Inside a fibre plug, this piece backs up the ferrule's spring and anchors the cord's yarn. Positions are along the plug from the adapter's latch plane, negative toward the cord.

It is pushed into the plastic body from behind, at whatever angle it comes to hand, and must lock there without turning. The body's bore is 4.25 mm from -4.9 to -7.0, 4.35 from there to -13.7, and 5.5 behind that except at two catches. Two side windows run from -13.7 to -15.0, with the catches, 3.2 mm high and 4.5 mm apart, behind them. The catches' faces are hollowed to a 2.7 mm radius, and slits above and below, from -7.5 back, let them part. The body ends at -17.4.

The spring, 3.25 mm outside, seats at -12.6. The ferrule's carrier, a 3.4 mm hexagon, must stop at -5.1. A 0.9 mm buffered fibre passes through and is fed from the rear. A sleeve, 3.7 mm inside once closed, is crimped over the yarn from -18.2 to -22.0, then narrows to 2.7 at -23.0.

The yarn pulls 100 N and the spring, with the plug mated, adds 10. We need 800,000 a year, from lathes that cannot mill.

Since the post arrives at any angle, its catch must be round. That also makes it a plain turned part, in brass C360, nickel-plated. A cone opens the body's catches and leads to a 5.4 mm collar with a square rear face at -15.0. The collar overlaps each catch by 0.45 mm: 110 N / (2 x 0.45 x 3.2) = 38 MPa.

The 4.3 mm barrel is 0.05 mm tight in the body's front bore, where it is knurled against twist. Its 3.4 mm pocket clears the spring, yet is no wider than the carrier's flats, so the carrier's corners land on the rim at -5.1.

Behind the collar the neck is 3.4 mm with a 1.6 mm bore, which 100 N loads to 14 MPa. The yarn seat is 3.7 mm across and 3.3 long, and is knurled. A cone down to 2.8 mm leads the yarn onto it, and a chamfer at the bore's rear leads in the fibre.

The model, in FreeCAD:

```python
"""Backpost."""

import FreeCAD as App
import Part
from FreeCAD import Vector

EDGE = 0.15  # lead-in on the turned pieces
STROKE = 1.5  # of the ferrule
HUB_REAR = -3.6
SPRING_L = 9.0
SPRING_SEAT = HUB_REAR - SPRING_L
BARREL_D = 4.3
BARREL_BORE = 3.4
BARREL_FRONT = HUB_REAR - STROKE
COLLAR_D, COLLAR_FRONT, COLLAR_CREST, COLLAR_REAR = 5.4, -13.7, -14.7, -15.0
NECK_D, KNURL_D, POST_END_D, POST_BORE = 3.4, 3.7, 2.8, 1.6  # the knurls are drawn plain
KNURL_FRONT, KNURL_REAR, POST_END = -18.2, -21.5, -22.3


def turned(*corners):
    """A solid round the plug's axis, from the corners (x, diameter) of its section."""
    points = [Vector(x, d / 2, 0) for x, d in corners]
    section = Part.Face(Part.makePolygon(points + points[:1]))
    return section.revolve(Vector(0, 0, 0), Vector(1, 0, 0), 360)


post = turned(
    (BARREL_FRONT, BARREL_D - EDGE), (BARREL_FRONT - EDGE, BARREL_D), (COLLAR_FRONT, BARREL_D),
    (COLLAR_CREST, COLLAR_D), (COLLAR_REAR, COLLAR_D), (COLLAR_REAR, NECK_D), (KNURL_FRONT, NECK_D),
    (KNURL_FRONT, KNURL_D), (KNURL_REAR, KNURL_D), (POST_END, POST_END_D),
    (POST_END, POST_BORE + 4 * EDGE), (POST_END + 2 * EDGE, POST_BORE), (SPRING_SEAT, POST_BORE),
    (SPRING_SEAT, BARREL_BORE), (BARREL_FRONT, BARREL_BORE),
)

result = post
Part.show(result)
```
